This part holds the tilt drive of a camera arm on top of a post.

- Datum: the drive's level axis. The post's steel cap, 96 mm square, lies 95 mm below it and belongs to a welded frame.
- The drive's seat must stand square to the axis, 9 mm outward of the post's centre line.
- Drive: a round case with a 137.9 mm pilot that passes through, a 184 mm shoulder, six M8 threads evenly on a 164 mm circle, one of them straight above the axis, and one 6 mm dowel pin on the same circle, level with the axis, on the side away from the cable guard.
- A cable guard is screwed to one side, 92 mm from the axis, by two M5 screws 7 mm above and 40 mm below it.
- Loads: 330 N m peak about the axis, and 70 N m from the arm's overhang.
- The axis must hit a point 947 mm from the seat within 0.5 mm.
- Needed: 2 a year.

Accuracy decides this piece. Weld heat would move a finished bore, so I laser-cut the blank from 15 mm mild steel plate, weld it to the cap, and only then face the seat 2 mm deep and bore it. That leaves 13 mm under the drive. The bore is 138 mm, 0.12 mm over the pilot, and the dowel's hole is reamed in the same set-up.

The outline is a 184 mm disc, as wide as the case's shoulder, on a foot 86 mm wide. That leaves 5 mm of cap on each side for the weld. In front and behind there is less height for it: the drive's shoulder passes 3 mm above the cap, and the washer of the lowest M8 screw 5 mm. The beads must therefore have legs of no more than 4 mm, and the facing cut, 186 mm across, trims the front one to 2 mm in the middle. The overhang bends the foot about its thin way: 70 N m / (86 x 15² / 6 mm3) = 22 N/mm2. The drive's peak works across the wide way and gives 18 N/mm2.

The sides run straight from 12 mm above the axis to about 45 mm below. The guard's two M5 threads therefore start on a flat edge. They are 8 mm deep and stop short of the bolt holes.

The part in FreeCAD (millimetres):

```python
"""Post stand.

The drive's level axis is the z axis here, and y points up. The back lies at z = 0 and the faced seat at z = 13.
CENTRE_Z, POST_TOP and GUARD_SCREWS are heights above the floor.
"""

import FreeCAD as App
import Part
from FreeCAD import Vector
from math import cos, radians, sin, sqrt, tan

CENTRE_Z = 1315
PITCH = {3: 0.5, 4: 0.7, 5: 0.8, 6: 1, 8: 1.25, 10: 1.5, 12: 1.75, 16: 2}
CLEAR = {3: 3.4, 4: 4.5, 5: 5.5, 6: 6.6, 8: 9, 10: 11, 16: 17}
LEAD_IN = 0.5
PIN_PLAY = 0.02  # a dowel pin is this much smaller than the hole that it locates
DOWEL = (6, 16)
POST_BOX = (100, 100, 4)
POST_TOP = 1210
POST_CAP_T = 10
FACING = 2  # a seat on a weldment is faced this deep after welding
GUARD_SCREWS = (1275, 1322)
CASE_R = 92
CASE_BODY_R = 69
STAND_T = 15
STAND_BOLT_R = 82


def polar(r, angle):
    return r * cos(radians(angle)), r * sin(radians(angle))


def circle_of(r, count, start=0):
    return [polar(r, start + 360 * k / count) for k in range(count)]


def holes(spots, d, depth):
    return [Part.makeCylinder(d / 2, depth, Vector(x, y, 0)) for x, y in spots]


def guard_thread(y, d, depth):
    """A blind tapped hole that goes in along -x from the stand's side."""
    r, tip = d / 2, (d - PITCH[d]) / 2
    drilled = depth + 3 * PITCH[d]  # Depth of the drill's full diameter.
    section = [(0, 0), (r, 0), (r, depth), (tip, depth), (tip, drilled), (0, drilled + tip / tan(radians(59))), (0, 0)]
    face = Part.Face(Part.makePolygon([Vector(CASE_R - along, y + out, STAND_T / 2) for out, along in section]))
    return face.revolve(Vector(CASE_R, y, STAND_T / 2), Vector(1, 0, 0), 360)


STAND_BOLTS, STAND_PIN, STAND_SEAT, STAND_SEAT_D = circle_of(STAND_BOLT_R, 6, 30), [(-STAND_BOLT_R, 0)], STAND_T - FACING, 2 * CASE_R + 2
STAND_PIN_HOLE = holes(STAND_PIN, DOWEL[0] + PIN_PLAY, STAND_SEAT)
STAND_HOLES = holes(STAND_BOLTS, CLEAR[8], STAND_SEAT) + STAND_PIN_HOLE
GUARD_THREADS = [guard_thread(z - CENTRE_Z, 5, 8) for z in GUARD_SCREWS]
POST_STAND_FOOT = (POST_BOX[1] - 14, CENTRE_Z - POST_TOP - POST_CAP_T)


def stand_plate(foot_w, drop):
    waist, hip, shoulder = 55, 92, 12
    arc_x = sqrt(CASE_R**2 - shoulder**2)
    right = [(arc_x, shoulder), (CASE_R, shoulder), (CASE_R, -waist), (foot_w / 2, -hip), (foot_w / 2, -drop)]
    points = [Vector(x, y, 0) for x, y in right + [(-x, y) for x, y in reversed(right)]]
    edges = [Part.LineSegment(a, b).toShape() for a, b in zip(points, points[1:])]
    edges.append(Part.Arc(points[-1], Vector(0, CASE_R, 0), points[0]).toShape())
    plate = Part.Face(Part.Wire(edges)).extrude(Vector(0, 0, STAND_T))
    corners = [
        e for e in plate.Edges
        if abs(abs(e.CenterOfMass.x) - CASE_R) < 0.01 and abs(e.CenterOfMass.y + waist) < 0.01 and abs(e.CenterOfMass.z - STAND_T / 2) < 0.01
    ]
    return plate.makeFillet(20, corners)


foot = POST_STAND_FOOT
drillings = STAND_HOLES + GUARD_THREADS

seat = [
    (0, 0),
    (CASE_BODY_R, 0),
    (CASE_BODY_R, STAND_SEAT - LEAD_IN),
    (CASE_BODY_R + LEAD_IN, STAND_SEAT),
    (STAND_SEAT_D / 2, STAND_SEAT),
    (STAND_SEAT_D / 2, STAND_T),
    (0, STAND_T),
    (0, 0),
]
half_section = Part.Face(Part.makePolygon([Vector(r, 0, z) for r, z in seat]))

part = stand_plate(*foot)
part = part.cut(half_section.revolve(Vector(0, 0, 0), Vector(0, 0, 1), 360))
part = part.cut(drillings)

result = part.removeSplitter()
Part.show(result)
```
